Design the forearm of a bench robot. It rolls about axis 4 (x), carries a tilting wrist at its end and holds both wrist motors. Axis 5 runs along y at x = 295 mm.

- Axis 4 output: face x = 108, pilot 54 × 3 mm, twelve M3 on 40, 3 mm dowel; 43 N m peak. A 30 mm cable liner with a 33 × 2 mm lip passes its middle.
- The fixed elbow ends at x = 98, but the 64 mm housing of the axis 4 reducer stands out of it to x = 104. An 80 mm bore seal ring closes the gap.
- Axis 5 reducer: seat y = 42, body 56, eight M3 on 63, 3 mm dowel; 30 N m peak.
- Opposite it, a bearing 65 mm outside and 7 wide, centred at y = −38.
- The wrist between them is 65 mm wide. It tilts 120° each way, and then reaches 61 mm behind axis 5.
- Two motors, 40 mm square and 66 long, with shafts along y at x = 163 (from +y) and x = 205 (from −y). Their plates seat at y = ±42, each on four M3 in a 53 × 30 mm rectangle about the shaft.
- Motor plugs must be reachable with the motors in place.
- A cover goes over each side and its belt, from x = 126 on, with four M3.
- 3 mm gauge pins set the zeros of axes 4 and 5, at radii of 37 and 36.5 mm.
- M4 screws hold a cable clip and an earth wire at y = −42, and a hose clip on top.
- The payload bends the root with 20 N m.
- 1,000 a year.

The wrist needs support on both sides and the motors need a closed room, so the forearm is a hollow box that ends in a fork. It is sand-cast in A356-T6; one core forms both the room and the gap.

The cheeks are 8 mm thick and 68 mm apart, which leaves 1.5 mm beside the wrist on each side. Both axis 5 seats are bored in one set-up, the 56 mm one through the 65 mm one, so they share a centre line. The motors enter through 44 mm square windows from opposite sides and lie 2 mm apart.

A 6 mm web bears on the axis 4 output. Its screws are reached along the arm through a 48 mm hole in the wall behind the fork. A hatch opening of 68 × 44 mm underneath gives access to the motor plugs. At the root a short 80 mm spigot carries the seal ring, and a cone narrows the collar toward the elbow.

CAD program (build123d, mm):

```python
"""Forearm."""

import math
from collections import namedtuple
from functools import cache
from build123d import *

def point(axis, place, level):
    """The point at a level along an axis; place holds the other two coordinates."""
    u, v = place
    return {"x": (level, u, v), "y": (u, level, v), "z": (u, v, level)}[axis]


def facing(axis, place, level, way=1, spin=0):
    """A frame at that point whose z runs along the axis, or against it; spin turns its x from the first coordinate of place toward the second."""
    return Plane(point(axis, place, level), x_dir=point(axis, polar(1, spin), 0), z_dir=point(axis, (0, 0), way)).location


def polar(radius, angle, centre=(0, 0)):
    return centre[0] + radius * math.cos(math.radians(angle)), centre[1] + radius * math.sin(math.radians(angle))


def ring(pcd, count, centre=(0, 0), start=0):
    return [polar(pcd / 2, start + 360 * k / count, centre) for k in range(count)]


def grid(us, vs, centre=(0, 0), angle=0):
    return [polar(v, angle + 90, polar(u, angle, centre)) for u in us for v in vs]


def moved(places, centre):
    return [(u + centre[0], v + centre[1]) for u, v in places]


def both(value):
    return -value, value


FOREARM = 295
J5_AT = (FOREARM, 0)
PITCH = {2: 0.4, 3: 0.5, 4: 0.7, 5: 0.8, 6: 1, 8: 1.25, 16: 1.5}
CLEAR = {2: 2.4, 3: 3.4, 4: 4.5, 5: 5.5, 6: 6.6}
TAP_RUNOUT = 3  # pitches of drilled hole under a thread
REAM_STOCK = 0.1
LEAD_IN = 0.5
LINER_LIP = 2
DOWEL_L, DOWEL_PLAY = {3: 8, 4: 10}, 0.2  # by diameter; each stands one diameter deep in its reducer
DOWEL_RUN = 0.2  # each way along its slot: the pilot alone centres a reducer, and the dowel only clocks it
BLEND = 6
Cut = namedtuple("Cut", "name kind axis d start to places angle", defaults=[0])  # kind: drill, tap, ream, bore (milled), seat (H7, with a lead-in) or slot (H9 wide, lying at the angle)
CENTRE = [(0, 0)]
Reducer = namedtuple("Reducer", "size od flange pcd count screw body depth face tail bore shaft out_d out_pcd out_count out_screw in_d in_pcd collar web way pin gauge")
SIZE_17 = Reducer(17, 84, 7, 74, 12, 3, 64, 28.5, 20, 35.5, 19, 24, 54, 40, 12, 3, 32, 25.5, 30, 6, 14, 3, 255)
OUTPUT_PILOT = 3  # depth of an output in its link
Small = namedtuple("Small", "od flange pcd count body depth face out_d out_pcd pin")
J5_UNIT = Small(70, 5, 63, 8, 56, 26, 29, 42, 27, 3)
J5_SCREWS = ring(J5_UNIT.pcd, J5_UNIT.count, start=22.5)
J5_PIN_AT = [(-J5_UNIT.pcd / 2, 0)]
J5_GAUGE = [(36.5, 0)]
Belt = namedtuple("Belt", "pitch width back land tooth groove depth face hub")
HTD_5M = Belt(5, 9, 1.1, 0.57, 2.05, 3.3, 2.2, 12, 13)
HTD_3M = Belt(3, 6, 0.8, 0.38, 1.15, 2.1, 1.3, 10, 9)
Stage = namedtuple("Stage", "belt teeth centres standoff")  # standoff: from the motor's flange to the middle of the belt
STAGE = {"J1": Stage(HTD_5M, 32, 55, 13.5), "J2": Stage(HTD_5M, 32, 55, 13.5), "J3": Stage(HTD_5M, 32, 90, 13.5),
         "J4": Stage(HTD_3M, 44, 57, 10), "J5": Stage(HTD_3M, 20, 132, 10), "J6": Stage(HTD_3M, 20, 90, 10)}


def around(axis, pcd, angle, centre=(0, 0)):
    """One place on a reducer's bolt circle; the angle turns about the axis."""
    return [polar(pcd / 2, -angle if axis == "y" else angle, centre)]


def dowel_slot(name, axis, d, face, way, places, centre=(0, 0), length=None):
    """A blind slot that points to the joint's axis; places is taken from there."""
    (u, v), = places
    return Cut(name, "slot", axis, d, face, face + way * ((length or DOWEL_L[d]) - d + DOWEL_PLAY), moved(places, centre), math.degrees(math.atan2(v, u)))


def output_seat(unit, axis, face, centre=(0, 0)):
    return [Cut("output pilot", "seat", axis, unit.out_d, face - OUTPUT_PILOT, face, [centre]),
            Cut("recess of the liner's lip", "bore", axis, unit.collar + 3, face, face + LINER_LIP, [centre]),
            Cut("bore of the liner", "bore", axis, unit.collar, face + LINER_LIP, face + unit.web + 2, [centre]),
            Cut("output screws", "drill", axis, CLEAR[unit.out_screw], face, face + unit.web + 2, ring(unit.out_pcd, unit.out_count, centre)),
            dowel_slot("output dowel", axis, unit.pin, face, 1, around(axis, unit.out_pcd, 180 / unit.out_count), centre)]


def gauge_hole(unit, axis, start, face, centre=(0, 0), turn=0):
    return Cut("mastering hole", "ream", axis, unit.pin, start, face + unit.web + 2, around(axis, unit.pcd, unit.gauge + turn, centre))


def screw_face(unit, axis, face, centre=(0, 0)):
    return Cut("face under the screw heads", "bore", axis, unit.out_pcd + 2 * unit.out_screw + 2, face + unit.web + 3, face + unit.web, [centre])


ELBOW_NOSE = 98
J4_SEAT = 88
FORE, FORE_BELLY = [(90, 0, 46), (*J5_AT, 42)], -3000
FORE_ROOT, FORE_COLLAR, CROTCH, CHEEK_IN, CHEEK_OUT, FORE_WALL = 101, 126, 232, 34, 42, 4.5
FORE_SIDE = [(0, 0), (22, 0.8), (CHEEK_OUT, 2.2), (49, 4), (55, 9), (59, 17), (60, 29)]  # y, inset
COLLAR_R, COLLAR_CONE = 57, 19  # the collar narrows toward the elbow: its radius at the root, and its half angle
J4_FACE = J4_SEAT + SIZE_17.face
FACE_SEAL, SEAL_SPIGOT = (80, 90), ELBOW_NOSE + 0.5
J5_MOTOR_AT, J6_MOTOR_AT = (FOREARM - STAGE["J5"].centres, 0), (FOREARM - STAGE["J6"].centres, 0)
WRIST_SLOTS = (both(26.5), both(15))
J5_PLATE_SCREWS, J6_PLATE_SCREWS = grid(*WRIST_SLOTS, J5_MOTOR_AT), grid(*WRIST_SLOTS, J6_MOTOR_AT)
MOTOR_WINDOW, SERVICE_WINDOW, DRIVER_HOLE = 44, ((131, 160), (-28, 26)), 48
FORE_WINDOWS = [(SERVICE_WINDOW, -1), *[(((x - MOTOR_WINDOW / 2, x + MOTOR_WINDOW / 2), both(MOTOR_WINDOW / 2)), side) for (x, _), side in ((J5_MOTOR_AT, 1), (J6_MOTOR_AT, -1))]]
FORE_COVER_SCREWS = grid([146], both(36.5)) + grid([250], both(34))
FORE_CLIP, FORE_EARTH = (164.5, 0), (167, -29)  # on the right cheek
BELLY_Z, BELLY_AT = -43, (184, 0)  # the hatch under the sockets of both wrist motors
BELLY_SEAT = (85, 53, 6.5)
BELLY_OPENING = (68, 44, 8)
BELLY_SCREWS = grid(both(38), both(18))
HOSE_CLIP_AT, HOSE_CLIP_Z = (218, 0), 45.5
SUPPORT_BEARING = (50, 65, 7)
FORE_BEHIND = [Cut("reducer recess", "bore", "x", SIZE_17.body + 3, ELBOW_NOSE, J4_FACE - OUTPUT_PILOT, CENTRE), *output_seat(SIZE_17, "x", J4_FACE), gauge_hole(SIZE_17, "x", SEAL_SPIGOT, J4_FACE)]
FORE_BACK_FACE = screw_face(SIZE_17, "x", J4_FACE)
FORE_LEFT = [Cut("J5 reducer seat", "seat", "y", J5_UNIT.body, CHEEK_OUT, CHEEK_IN - 1, [J5_AT]), dowel_slot("reducer dowel", "y", J5_UNIT.pin, CHEEK_OUT, -1, J5_PIN_AT, J5_AT),
             Cut("reducer, motor plate and cover screws", "tap", "y", 3, CHEEK_OUT, CHEEK_IN - 1, moved(J5_SCREWS, J5_AT) + J5_PLATE_SCREWS + FORE_COVER_SCREWS)]
FORE_RIGHT = [Cut("support bearing seat", "seat", "y", SUPPORT_BEARING[1], -CHEEK_OUT, 1 - CHEEK_IN, [J5_AT]),  # the outer ring floats along it
              Cut("mastering hole", "ream", "y", J5_UNIT.pin, -CHEEK_OUT, 1 - CHEEK_IN, moved(J5_GAUGE, J5_AT)),
              Cut("motor plate and cover screws", "tap", "y", 3, -CHEEK_OUT, 1 - CHEEK_IN, J6_PLATE_SCREWS + FORE_COVER_SCREWS),
              Cut("clip and earth screws", "tap", "y", 4, -CHEEK_OUT, 1 - CHEEK_IN, [FORE_CLIP, FORE_EARTH])]
FORE_ABOVE = [Cut("hose clip screw", "tap", "z", 4, HOSE_CLIP_Z, HOSE_CLIP_Z - 8, [HOSE_CLIP_AT])]
FORE_BELOW = [Cut("hatch screws", "tap", "z", 3, BELLY_Z, BELLY_Z + 7, moved(BELLY_SCREWS, BELLY_AT))]


def rod(axis, d, a, b, places=((0, 0),), mode=Mode.ADD, taper=0):
    """Round bars along an axis from a to b; d holds at a, and taper narrows them toward b."""
    end = d / 2 - abs(b - a) * math.tan(math.radians(taper))
    planes = [Plane(point(axis, p, a), z_dir=point(axis, (0, 0), b - a)) for p in places]
    add([Solid.make_cone(d / 2, end, abs(b - a), p) if taper else Solid.make_cylinder(d / 2, abs(b - a), p) for p in planes], mode=mode)


def slab(x, y, z, mode=Mode.ADD, r=0, about=Axis.Z):
    """A block between two values on each axis, its edges along one axis rounded."""
    x, y, z = sorted(x), sorted(y), sorted(z)
    block = Solid.make_box(x[1] - x[0], y[1] - y[0], z[1] - z[0], Plane((x[0], y[0], z[0])))
    add(block.fillet(r, block.edges().filter_by(about)) if r else block, mode=mode)


def slot_outline(d):
    with BuildSketch(mode=Mode.PRIVATE) as slot:
        SlotCenterToCenter(2 * DOWEL_RUN, d)
    return slot.face()


def machined(cuts, frame=Location()):
    """Takes the holes, slots, bores and seats of a list out of the part."""
    for cut in cuts:
        r, depth = cut.d / 2, abs(cut.to - cut.start)
        section = [(r, 0), (r, depth)]
        if cut.kind == "tap":
            core = r - PITCH[cut.d] / 2
            section += [(core, depth), (core, depth + TAP_RUNOUT * PITCH[cut.d])]
        elif cut.kind == "seat":
            section = [(r + LEAD_IN, 0), (r, LEAD_IN), (r, depth)]
        elif cut.kind == "ream":
            section += [(r - REAM_STOCK, depth), (r - REAM_STOCK, depth + 1)]
        outline = Wire.make_polygon([(x, 0, z) for x, z in [(0, 0), *section, (0, section[-1][1])]])
        tool = Solid.extrude(slot_outline(cut.d), (0, 0, depth)) if cut.kind == "slot" else Solid.revolve(Face(outline), 360, Axis.Z)
        add([frame * facing(cut.axis, p, cut.start, cut.to - cut.start, cut.angle) * tool for p in cut.places], mode=Mode.SUBTRACT, clean=False)


def even(rows, count):
    """Rows at even steps, on curves that pass through the given ones and never overshoot them."""
    steps = [math.hypot(b[0] - a[0], max(abs(v - u) for u, v in zip(a[1:5], b[1:5]))) for a, b in zip(rows, rows[1:])]
    rates = [[(v - u) / h for u, v in zip(a, b)] for a, b, h in zip(rows, rows[1:], steps)]
    slopes = [rates[0], *([2 * p * q / (p + q) if p * q > 0 else 0 for p, q in zip(a, b)] for a, b in zip(rates, rates[1:])), rates[-1]]
    out = []
    for i in range(count):
        s, k = i * sum(steps) / (count - 1), 0
        while k < len(steps) - 1 and s > steps[k]:
            s, k = s - steps[k], k + 1
        t, h = s / steps[k], steps[k]
        out.append([(1 + 2 * t) * (1 - t) ** 2 * a + t * (1 - t) ** 2 * h * p + t * t * (3 - 2 * t) * b + t * t * (t - 1) * h * q
                    for a, b, p, q in zip(rows[k], rows[k + 1], slopes[k], slopes[k + 1])])
    return out


def lobes(circles, y, inset=0, flank=None):
    """The side outline round circles (x, z, radius), listed anticlockwise. Two circles may be joined by arcs: a positive flank radius is a waist, a negative one a belly."""
    circles, flanks = [(Vector(x, y, z), r - inset) for x, z, r in circles], []
    for (a, ra), (b, rb) in zip(circles, circles[1:] + circles[:1]):
        span, along = (b - a).length, (b - a).normalized()
        out = Vector(along.Z, 0, -along.X)
        if flank:
            reach = flank + inset
            run = ((reach + ra) ** 2 - (reach + rb) ** 2 + span ** 2) / (2 * span)
            centre = a + along * run + out * math.copysign(math.sqrt((reach + ra) ** 2 - run ** 2), flank)
            ways = [(a - centre).normalized(), (a + b - centre * 2).normalized(), (b - centre).normalized()]
            flanks.append(Edge.make_three_point_arc(*(centre + way * abs(reach) for way in ways)))
        else:
            way = along * ((ra - rb) / span) + out * math.sqrt(1 - ((ra - rb) / span) ** 2)
            flanks.append(Edge.make_line(a + way * ra, b + way * rb))
    ends = [Edge.make_tangent_arc(a @ 1, a % 1, b @ 0) for a, b in zip(flanks, flanks[1:] + flanks[:1])]
    return Wire([edge for pair in zip(flanks, ends) for edge in pair])


def pillow(circles, rows, flank=None, ruled=False):
    """A solid across the robot: the side outline, drawn in by rows (y, inset)."""
    return Solid.make_loft([lobes(circles, y, inset, flank) for y, inset in (rows if ruled else even(rows, 2 * len(rows) + 2))], ruled)


FAR = 500


@cache
def forearm_side():
    """The left half of the forearm with its cover."""
    return pillow(FORE, FORE_SIDE, FORE_BELLY)


def forearm_outside(stock=0):
    with BuildPart() as forearm:
        add(forearm_side())
        slab((FORE_COLLAR + stock, FAR), (CHEEK_OUT + stock, FAR), both(FAR), Mode.SUBTRACT)
        slab((0, ELBOW_NOSE - stock if stock else FORE_ROOT), both(FAR), both(FAR), Mode.SUBTRACT)
        mirror(about=Plane.XZ)
        with BuildSketch():
            Polygon(*[polar(run, COLLAR_CONE, (FORE_ROOT, COLLAR_R)) for run in (-10, 40)], (FORE_ROOT - 10, 2 * COLLAR_R), align=None)
        revolve(axis=Axis.X, mode=Mode.SUBTRACT)
        rod("x", FACE_SEAL[0], SEAL_SPIGOT, FORE_ROOT)
        rod("z", 13, HOSE_CLIP_Z, HOSE_CLIP_Z - 4, [HOSE_CLIP_AT], taper=-30)
    return forearm.part


def forearm_gap():
    with BuildPart() as gap:
        slab((CROTCH, FOREARM + 60), both(CHEEK_IN), both(60), r=5)
    return gap.part


def belly_cut(outline, height):
    with BuildSketch(Plane.XY.offset(BELLY_Z)) as shape:
        with Locations(BELLY_AT):
            RectangleRounded(*outline)
    extrude(shape.sketch, height, mode=Mode.SUBTRACT)


def forearm_room(stock=0):
    with BuildPart() as room:
        add(pillow(FORE, [(-CHEEK_IN, FORE_WALL + 2), (0, FORE_WALL), (CHEEK_IN, FORE_WALL + 2)], FORE_BELLY, ruled=True))
        fillet(room.faces().filter_by(Plane.XZ).edges(), BLEND / 2)
        slab((J4_FACE + SIZE_17.web + 1.5, CROTCH - 4), both(FAR), both(FAR), Mode.INTERSECT)
        for (x, z), way in FORE_WINDOWS:
            slab(x, (0, way * (CHEEK_OUT + stock)), z, r=5, about=Axis.Y)
        for way in (1, -1):
            rod("y", 9, way * (CHEEK_IN + 1), way * (CHEEK_IN - 7), FORE_COVER_SCREWS[:2], Mode.SUBTRACT)
        rod("x", DRIVER_HOLE - 2 * stock, CROTCH - 6, CROTCH + 2)  # the driver reaches the J4 screws through here
        belly_cut(BELLY_SEAT, 5.5)  # land of the hatch
    return room.part


@cache
def make_forearm():
    with BuildPart() as forearm:
        add(forearm_outside())
        add(forearm_gap(), mode=Mode.SUBTRACT)
        add(forearm_room(), mode=Mode.SUBTRACT)
        belly_cut(BELLY_SEAT, -5)
        belly_cut(BELLY_OPENING, 7)
        machined(FORE_BEHIND + [FORE_BACK_FACE] + FORE_LEFT + FORE_RIGHT + FORE_ABOVE + FORE_BELOW)
    return forearm.part


result = make_forearm()
```
